Cover the moving arm of a plate-handling robot. Measure x from the gripper's line, y along the arm and z from its rail; the arm turns about a vertical axis at x = −68, y = 0. Inside lie a belt drive from y = −188 to 140 and a motor reaching x = 45. A plate at x = 41 to 47, up to z = 62, travels from y = −175 to 107 and hangs out below. It carries a gripper, x = −54 to 54 and up to z = −25, and a code reader on its bracket, x = 2 to 46 and up to z = 13 (a screw head to x = 0, up to z = −5), which pass out through the nose; the reader's cable bows out to x = 81, up to z = 8 and as far back as y = 16. A column stands at x below −64 from y = −41 to 90, with a rail out to x = −58 round y = 11 and sensors out to x = −54 round y = 53; the arm climbs past them all. Three M4 pillars at x = −10 end at z = 81 (y = −139) and z = 91 (y = −93 and 48). While turning, nothing may pass 228 mm from the axis. 100 a year, with little money for tooling.

Tooling money decides the shape. Every opening, for the travelling plate and what it carries, the column and the sensors, runs out through the lower edge and widens downward. With 3.5° of draft on the walls, a two-plate aluminium tool without slides can make it. ABS at 2.5 mm gives a light shell, and moulding forms the three screw bosses in the same shot.

The turning limit shapes the nose. Its corner begins at z = 28, above the opening for the gripper and reader. Left square, at x = 56, y = −197, it would swing at 233 mm. Rounded to 34 mm, it swings at 220.

On the column's side the wall is cut away, and a deeper notch passes the sensors by 6 mm. The roof slopes down toward the nose, which is why the front boss sits 10 mm lower than the others. The screws go in from above, so the hood lifts straight off.

CAD program (build123d, mm):

```python
"""Hood. About the gripper's line, level with the reach rail."""

import math
from functools import cache
from build123d import *

OFFSET = 68  # the gripper's line passes the turn axis at this distance
TRAY_T = 4
LIMIT_Y = 53
CLAMP_Z = (18, 64)
BEAM_Z = (-22, 62)
HOOD_HALF, HOOD_Y, HOOD_BOTTOM, HOOD_DRAFT, HOOD_WALL, NOSE_R, CORNER_R = 60, (-201, 164), -37, 3.5, 2.5, 34, 4
SHOULDER_Z, RIDGE_Z, RIDGE_HALF, NOSE_START, NOSE_SWEEP = 94, 102, (46, 39), -60, 305
NOTCH_Z, NOTCH_Y, NOTCH_X, SKIRT_Z, SKIRT_STEP = 28, 19, 69.5, (-18, -30), (37, -1)
COLUMN_GAP, COLUMN_GAP_X, SENSOR_GAP, SENSOR_GAP_X = (-44, 93), 17, 26, 20  # the shoulder is notched to pass the limit sensors by 6
HOOD_SCREW_X, HOOD_SCREWS, BOSS_D = 58, [(-139, 15), (-93, 25), (48, 25)], 12.5  # along the arm, and the standoff under each
BOSS_FLOOR, TRAY_TOP = 3, BEAM_Z[1] + TRAY_T
CLEARANCE = {2: 2.4, 2.5: 2.9, 3: 3.4, 4: 4.5, 5: 5.5, 6: 6.6}
UP = (0, 0, 1)
DOWN = (0, 0, -1)
RIGHT = (1, 0, 0)
BACK = (0, 1, 0)
STANDING = (Align.CENTER, Align.CENTER, Align.MIN)
CUT = Mode.SUBTRACT


def at(point, way=UP, x=None):
    return Location(Plane(point, x_dir=x, z_dir=way))


def about(middle, size):
    return middle - size / 2, middle + size / 2


def boss(points, way, d, height):
    with Locations(*[at(p, way) for p in points]):
        Cylinder(d / 2, height, align=STANDING)


def wrapped(rounds):
    """The face inside a band laid anticlockwise round circles (x, y, radius); a negative radius is a hollow, 0 a corner."""
    headings = []
    for (x0, y0, r0), (x1, y1, r1) in zip(rounds, rounds[1:] + rounds[:1]):
        lean = (r1 - r0) / math.hypot(x1 - x0, y1 - y0)
        headings.append(math.atan2(y1 - y0, x1 - x0) - (math.asin(lean) if abs(lean) < 1 - 1e-9 else math.copysign(math.pi / 2, lean)))
    edges = []
    for k, (x, y, r) in enumerate(rounds):
        sweep = (headings[k] - headings[k - 1]) % math.tau - math.tau * (r < 0)
        first, middle, last = [Vector(x + r * math.sin(a), y - r * math.cos(a)) for a in (headings[k - 1] + sweep * f for f in (0, 0.5, 1))]
        if r:
            edges.append(Edge.make_three_point_arc(first, middle, last))
        x1, y1, r1 = rounds[(k + 1) % len(rounds)]
        following = Vector(x1 + r1 * math.sin(headings[k]), y1 - r1 * math.cos(headings[k]))
        if (following - last).length > 1e-5:
            edges.append(Edge.make_line(last, following))
    return Face(Wire(edges))


def rounded(xs, ys, r):
    return wrapped([(x, y, r) for x, y in ((xs[0] + r, ys[0] + r), (xs[1] - r, ys[0] + r), (xs[1] - r, ys[1] - r), (xs[0] + r, ys[1] - r))])


@cache
def hood_body(wall):
    """The hood's outside, or the room inside it, about the gripper's line: drafted walls under a roof with a raised ridge, which sweeps down to the nose."""
    (nose, tail), low = HOOD_Y, HOOD_BOTTOM
    shoulder, ridge, (foot, crest) = SHOULDER_Z - wall, RIDGE_Z - wall, [x - wall / 2 for x in RIDGE_HALF]
    with BuildSketch(Plane.XZ.offset(-NOSE_START)) as roof:
        right = [(HOOD_HALF + 5, low - 60), (HOOD_HALF + 5, shoulder), (foot, shoulder), (crest, ridge)]
        Polygon(*right, *[(-x, z) for x, z in right[::-1]], align=None)
        fillet(roof.vertices().filter_by(lambda v: abs(abs(v.X) - crest) < 0.1), 10 - wall)
        fillet(roof.vertices().filter_by(lambda v: abs(abs(v.X) - foot) < 0.1), 3 + wall)
    plans = []
    for z in (low, RIDGE_Z + 5):
        inset = (z - low) * math.tan(math.radians(HOOD_DRAFT))
        corners = [(-1, nose + inset, CORNER_R), (1, nose + inset, NOSE_R), (1, tail - inset, CORNER_R), (-1, tail - inset, CORNER_R)]
        plans.append(Plane.XY.offset(z) * wrapped([(side * (HOOD_HALF - inset - r), y - math.copysign(r, y), r - wall) for side, y, r in corners]))
    with BuildPart() as body:
        extrude(roof.sketch, amount=tail - NOSE_START, dir=BACK)
        revolve(roof.sketch, Axis((0, NOSE_START, RIDGE_Z - NOSE_SWEEP), RIGHT), 70)
        loft(plans, ruled=True, mode=Mode.INTERSECT)
        walls = body.faces().filter_by(lambda f: 0.04 < f.normal_at().Z < 0.1)
        fillet([e for f in walls for e in f.edges() if e.bounding_box().min.Z > NOTCH_Z], 1 if wall else 2)
    return body.part


def hood_gates():
    """The openings in the skirt, each wider at its foot so that the core draws."""
    out, (nose, tail), side = HOOD_HALF + 10, HOOD_Y, COLUMN_GAP_X - OFFSET
    gates = [
        ((NOTCH_X - OFFSET, out), (nose - 10, NOTCH_Y), NOTCH_Z),  # the gripper, the reader and its cable pass here
        ((SKIRT_STEP[0] - OFFSET, NOSE_R / 2), (nose - 9, nose + NOSE_R), SKIRT_STEP[1]),
        ((-out, 0), (nose - 8, COLUMN_GAP[1] - 10), SKIRT_Z[0]),
        ((-out - 1, side - 1), (0, tail + 10), SKIRT_Z[1]),
        ((-out - 2, side), COLUMN_GAP, CLAMP_Z[1] + 4),
        ((-out - 3, SENSOR_GAP_X - OFFSET), about(LIMIT_Y, SENSOR_GAP), SHOULDER_Z + 1),
    ]
    with BuildPart() as room:
        for xs, ys, top in gates:
            extrude(Plane.XY.offset(top) * rounded(xs, ys, 1), amount=top - HOOD_BOTTOM + 1, dir=DOWN, taper=-2)
    return room.part


def hood_bosses():
    with BuildPart() as bosses:
        with Locations(*[(HOOD_SCREW_X - OFFSET, y, TRAY_TOP + standoff) for y, standoff in HOOD_SCREWS]):
            Cone(BOSS_D / 2, BOSS_D / 2 + 1, 30, align=STANDING)
        add(hood_body(HOOD_WALL / 2), mode=Mode.INTERSECT)
    return bosses.part


def hood_wells():
    with BuildPart() as wells:
        for y, standoff in HOOD_SCREWS:
            boss([(HOOD_SCREW_X - OFFSET, y, TRAY_TOP + standoff)], UP, CLEARANCE[4], BOSS_FLOOR)
            with Locations((HOOD_SCREW_X - OFFSET, y, TRAY_TOP + standoff + BOSS_FLOOR)):
                Cone(4, 5, 30, align=STANDING)
    return wells.part


with BuildPart() as hood:
    add(hood_body(0))
    add(hood_body(HOOD_WALL), mode=CUT)
    add(hood_bosses())
    add([hood_gates(), hood_wells()], mode=CUT)

result = hood.part
```
